- Job: seal the back of a small camera against the floor of its housing, so that damp coming in by the lead's hole or the screws can't reach the pane in front.
- Housing: inside 36 x 22.6 mm.
- Camera: its back is 32 x 22 mm, on the same centre.
- Two bosses, 6 mm across and 2 mm high, stand on the floor 10 mm to each side of the centre, along the 36 mm side. The camera is screwed hard against them, and its aim depends on that contact.
- The lead leaves by a 10 mm hole in the middle of the floor.
- Environment: wet tunnels, IP65.
- Needed: 20 a year, for a rover's driving camera.

The bosses must set the camera's position, so the seal has to be much softer than they are and lie wholly outside them. I use a frame of closed-cell foam, laser-cut from 3 mm sheet. The bosses stop the camera at 2 mm, which squeezes the foam by a third.

The outside measures 35.4 x 22 mm and drops into the housing with 0.3 mm to spare on each side. The opening is 26.6 x 12 mm. It clears the bosses' outer edges by 0.3 mm and the lead's hole by 1 mm, so both screws and the lead lie within one closed ring.

The camera's back covers 2.7 mm of the foam at each end and 5 mm along each long side. The ends are the narrow places, because the bosses take up the length there.

CAD program (build123d, mm):

```python
"""Camera pad."""

from build123d import *

FOAM = 3
PANE_PLAY = 0.6
CAMERA_CASE = (32, 22, 22)
CAMERA_PITCH = 20
CAMERA_WAY = 10
CAMERA_BOSS = 6
CAMERA_ROOM = (CAMERA_CASE[0] + 4, CAMERA_CASE[1] + 0.6)
outside = [side - PANE_PLAY for side in CAMERA_ROOM]
inside = (CAMERA_PITCH + CAMERA_BOSS + PANE_PLAY, CAMERA_WAY + 2)
thick = FOAM
radius = 1.5
holes = ()
d = 0

with BuildPart() as piece:
    with BuildSketch():
        RectangleRounded(*outside, radius)
        if inside:
            RectangleRounded(*inside, 1.5, mode=Mode.SUBTRACT)
        if holes:
            with Locations(*holes):
                Circle(d / 2, mode=Mode.SUBTRACT)
    extrude(amount=thick)

result = piece.part
```
